A hexagonal steel tube carries torque to a robot's tool. An aluminium yoke sits round the tube's end, and six radial M6 screws come in through yoke and tube. The tube's wall is too thin to hold threads. This part, inside the tube, gives the screws their hold.

- Tube end: round bore 31.5 mm, 19 mm deep. Its flat floor is a step only 0.25 mm wide, where the tube's 31 mm bore begins. Six 6.6 mm holes at 60°, centred 6 mm from that floor.
- The screws' heads seat 26 mm from the axis; the screws are 16 mm long.
- A 12 mm shaft turns in the middle and must never be touched.
- The part has to draw the wall firmly outward against the yoke at all six screws, although it must first slide in by hand.
- Torque 28 N m, reversing; 60 a year.

Six loose nuts inside a tube can't be held, so one ring carries all six threads. It is turned from stainless 303 bar, tapped in a jig and slit last.

The outside is 31.46 mm, which slides into the 31.5 mm bore by hand. A solid ring would then pull up on one side only. The 2.6 mm slit lets it open, so each screw draws its stretch of the ring onto the wall and clamps the wall to the yoke.

A 20 mm bore leaves 5.7 mm of thread, nearly one diameter, enough in steel. The screws' tips end at 10 mm radius, flush with that bore and 4 mm clear of the 12 mm shaft.

The ring is 12 mm high. Pushed against the tube's floor, its middle lies 6 mm away from it, in line with the holes. Its edges are broken by only 0.1 mm, so that 0.13 mm of its face, all round, still lands on that narrow step. The slit falls midway between two threads.

CAD program (CadQuery, mm):

```python
"""Nut ring. The origin is its middle, 6 mm from the tube's floor; z runs along the tube, and the slit is on +x."""

import cadquery as cq

SLIP = 0.04
NUT_RING_SEAT, NUT_RING_BORE, NUT_RING_HEIGHT, NUT_RING_SLIT = 31.5, 20, 12, 2.6


def threaded(body, r, count, start, d, depth):
    """A thread right through."""
    hole = cq.Workplane("YZ", origin=(r, 0, 0)).circle(d / 2).extrude(-depth)
    for k in range(count):
        body = body.cut(hole.rotate((0, 0, 0), (0, 0, 1), start + 360 * k / count))
    return body


# The yoke's screws spread it, and it clamps the hexagon tube's wall to the yoke
ring = (
    cq.Workplane("XY")
    .circle((NUT_RING_SEAT - SLIP) / 2)
    .circle(NUT_RING_BORE / 2)
    .extrude(NUT_RING_HEIGHT / 2, both=True)
    .faces("<Z or >Z")
    .edges()
    .chamfer(0.1)
)
slit = cq.Workplane("XY", origin=(NUT_RING_SEAT / 2, 0, 0)).box(NUT_RING_SEAT / 2, NUT_RING_SLIT, NUT_RING_HEIGHT)
ring = ring.cut(slit)

result = threaded(ring, NUT_RING_SEAT / 2, 6, 30, 6, 6)
```
